Between a robot's wrist casting and its last reducer we need a spacer that centres the reducer and closes its grease room from behind.

Datum is the casting's front face. It has eight M4 threads, 9 mm deep, on a 100 mm circle. A bearing housing's flange, 56 mm across, stands 6 mm out of it, with screw heads 4 mm higher. The reducer's mounting face must lie 26 mm from the datum. The reducer is 90 mm across and has a 70 mm spigot, 3 mm long. Eight M4 screws on an 80 mm circle, turned 22.5° from the casting's threads, come through it toward the casting and need about 7 mm of thread.

The joint sees up to 178 N m of tilt and 73 N m of torque. Every gram here loads the arm's joints. The casting is 112 mm across at this place. We need 400 a year.

Mass decides the material: the ring holds about 180 cm³, which is 0.5 kg in 6061-T6 and 1.4 kg in steel. It is turned from thick tube and drilled.

The 56 mm bore fits over the bearing housing's flange, and a 70 mm recess, 3.5 mm deep, takes the reducer's spigot, so both parts are centred without dowels. The outside follows the casting at 112 mm.

The screws to the casting lie outside the reducer. Their 8 mm counterbores begin at 46 mm radius, 1 mm clear of it, and are 13 mm deep, so M4 × 20 screws reach 7 mm into the casting. Tilt adds 4 × 178 / (8 × 0.1) = 890 N to the worst of them. The reducer's threads are 10 mm deep and lie between these screws, in solid metal.

Both end faces are plain and wide, so flange sealant closes the grease room without a groove.

The part in CadQuery (millimetres):

```python
"""Wrist ring."""

import cadquery as cq

PITCH = {3: 0.5, 4: 0.7, 5: 0.8, 6: 1, 8: 1.25, 10: 1.5, 12: 1.75, 16: 2}
CLEAR = {3: 3.4, 4: 4.5, 5: 5.5, 6: 6.6, 8: 9, 10: 11, 12: 13.5, 16: 18}
SINK = {3: 6.5, 4: 8, 5: 9.5, 6: 11, 8: 15, 10: 18, 12: 20}


class Bolts:
    """A circle of screws: its diameter, their number and thread, and the angle of the first."""

    def __init__(self, d, count, m, phase=0):
        self.d = d
        self.count = count
        self.m = m
        self.phase = phase


J6_COVER = 70
J6_BACK = 3
J6_CASE_SCREWS = Bolts(80, 8, 4, 22.5)
WRIST_D = 112
WRIST_STEPS = (109, 122, 148, 182, 191)
CARTRIDGE_FLANGE = (56, 6)
WRIST_RING_SCREWS = Bolts(100, 8, 4)


def core_of(m, depth):
    """The tap drill, and how deep it goes."""
    return round((m - PITCH[m]) * 10 + 0.01) / 10, depth + 2 * PITCH[m]


RING_LONG = WRIST_STEPS[2] - WRIST_STEPS[1]
INNER = cq.selectors.RadiusNthSelector(0)
OUTER = cq.selectors.RadiusNthSelector(-1)

# Ring with the seat for the reducer's cover
piece = (
    cq.Workplane("XY")
    .circle(WRIST_D / 2)
    .circle(CARTRIDGE_FLANGE[0] / 2)
    .extrude(RING_LONG)
    .faces(">Z")
    .workplane(origin=(0, 0, RING_LONG))
    .circle(J6_COVER / 2)
    .cutBlind(-(J6_BACK + 0.5))
)

# Broken edges
piece = piece.faces("<Z").edges(INNER).chamfer(0.6)
piece = piece.faces("<Z").edges(OUTER).chamfer(0.5)
piece = piece.faces(">Z").edges(OUTER).chamfer(0.8)
piece = piece.faces(">Z").edges(INNER).chamfer(0.5)

# Ring screws
screws = WRIST_RING_SCREWS
piece = (
    piece.faces(">Z")
    .workplane(origin=(0, 0, RING_LONG))
    .polarArray(screws.d / 2, screws.phase, 360, screws.count)
    .cboreHole(CLEAR[screws.m], SINK[screws.m], 13, RING_LONG + 1)
)

# Reducer screws
screws = J6_CASE_SCREWS
core, bottom = core_of(screws.m, 10)
piece = (
    piece.faces(">Z")
    .workplane(origin=(0, 0, RING_LONG))
    .polarArray(screws.d / 2, screws.phase, 360, screws.count)
    .hole(core, bottom)
    .faces(">Z")
    .workplane(origin=(0, 0, RING_LONG))
    .polarArray(screws.d / 2, screws.phase, 360, screws.count)
    .hole(screws.m, 10)
)

result = piece
```
